Two walls of a kitchen cart each stand on a rail between two posts, and the rail ties the wall to a 22 mm thick base; 6,000 are needed a year. Taking the rail's middle on the base as datum, the posts are 22 mm thick, their inner faces are 180 mm away and their outer edges 215 mm, their inner faces have a central groove 9.2 mm wide and 10 mm deep, and 4 x 60 mm screws come through them 15 mm above the base; 9 mm wall boards end 25 mm above it. The base offers 6 x 25 mm dowels at ±100 mm and 4 x 40 mm screws from below at 0 and ±135 mm, all 3 mm off the wall's centreline towards the cupboard, and the wall brings 1,000 N down, or 700 N of lift at 206 mm behind the middle.

Lift is the hard case. If the wall pivots on its front edge, the rear screw sees 700 x 421 x 350 / (80² + 215² + 350²) = 590 N. Its 18 mm of thread in spruce should hold about 12.5 x 4 x 18 = 900 N, an estimate to be tested.

The rail is spruce, 22 x 35 mm, flush with the posts and 380 mm long with its tenons. These are 9 mm thick and 10 mm long, and use the posts' grooves, so the posts need no separate mortises.

A groove 9.2 mm wide and 10 mm deep in the top edge takes the boards between 6.4 mm lips. The 25 mm of wood below it leaves 6.5 mm above the screws' pilot holes. The dowel holes are 13 mm deep. The rail is sawn, tenoned, grooved and bored.

The part in FreeCAD (millimetres):

```python
"""Wall bottom rail. +Y is up and +Z looks to the cupboard; the origin is at the rail's centre, 17.5 mm above the base."""

import FreeCAD as App
import Part
from FreeCAD import Vector

FRAME_W, POST_T, EASE = 35, 22, 1.5  # 22 x 35 in the body; eased edges
GROOVE_D, FIT, PLAY = 10, 0.2, 0.5  # grooves and stub tenons
BOARD_T = 9
BODY_D, DECK_T = 430, 22
SPAN = BODY_D - 2 * FRAME_W  # between front and rear posts
RAIL_L = SPAN + 2 * GROOVE_D
DOWEL_D = 6
DOWEL_L = 25
DOWEL_PITCH = 200
PILOT = 2.6
RAIL_INSET, FIXING_PITCH = 15, 270
STAGGER = 3  # of the base's dowels and screws, off the middle towards the cupboard
POST_SCREW_L, BASE_SCREW_L = 60, 40

# Planed stock about the origin, with its grain along X
rail = Part.makeBox(
    RAIL_L, FRAME_W, POST_T, Vector(-RAIL_L / 2, -FRAME_W / 2, -POST_T / 2)
)
rail = rail.makeFillet(EASE, [e for e in rail.Edges if e.BoundBox.XLength > RAIL_L / 2])

# Groove for the wall's boards
groove = Part.makeBox(
    RAIL_L,
    GROOVE_D,
    BOARD_T + FIT,
    Vector(-RAIL_L / 2, FRAME_W / 2 - GROOVE_D, -(BOARD_T + FIT) / 2),
)
rail = rail.cut(groove)

# A stub tenon at each end
cheeks = [
    Part.makeBox(GROOVE_D, FRAME_W, POST_T, Vector(x, -FRAME_W / 2, z))
    for x in (-RAIL_L / 2, RAIL_L / 2 - GROOVE_D)
    for z in (-BOARD_T / 2 - POST_T, BOARD_T / 2)
]
rail = rail.cut(cheeks)

# Dowel holes and pilot holes in the underside, for the base
dowel_holes = [
    Part.makeCylinder(
        DOWEL_D / 2,
        DOWEL_L / 2 + PLAY,
        Vector(x, -FRAME_W / 2, STAGGER),
        Vector(0, 1, 0),
    )
    for x in (-DOWEL_PITCH / 2, DOWEL_PITCH / 2)
]
base_pilots = [
    Part.makeCylinder(
        PILOT / 2,
        BASE_SCREW_L + PLAY - DECK_T,
        Vector(x, -FRAME_W / 2, STAGGER),
        Vector(0, 1, 0),
    )
    for x in (-FIXING_PITCH / 2, 0, FIXING_PITCH / 2)
]
rail = rail.cut(dowel_holes + base_pilots)

# Pilot holes in the ends, for the screws through the posts
post_pilot = Part.makeCylinder(
    PILOT / 2,
    POST_SCREW_L + PLAY - FRAME_W + GROOVE_D,
    Vector(-RAIL_L / 2, RAIL_INSET - FRAME_W / 2, 0),
    Vector(1, 0, 0),
)
result = rail.cut([post_pilot, post_pilot.mirror(Vector(0, 0, 0), Vector(1, 0, 0))])
Part.show(result)
```
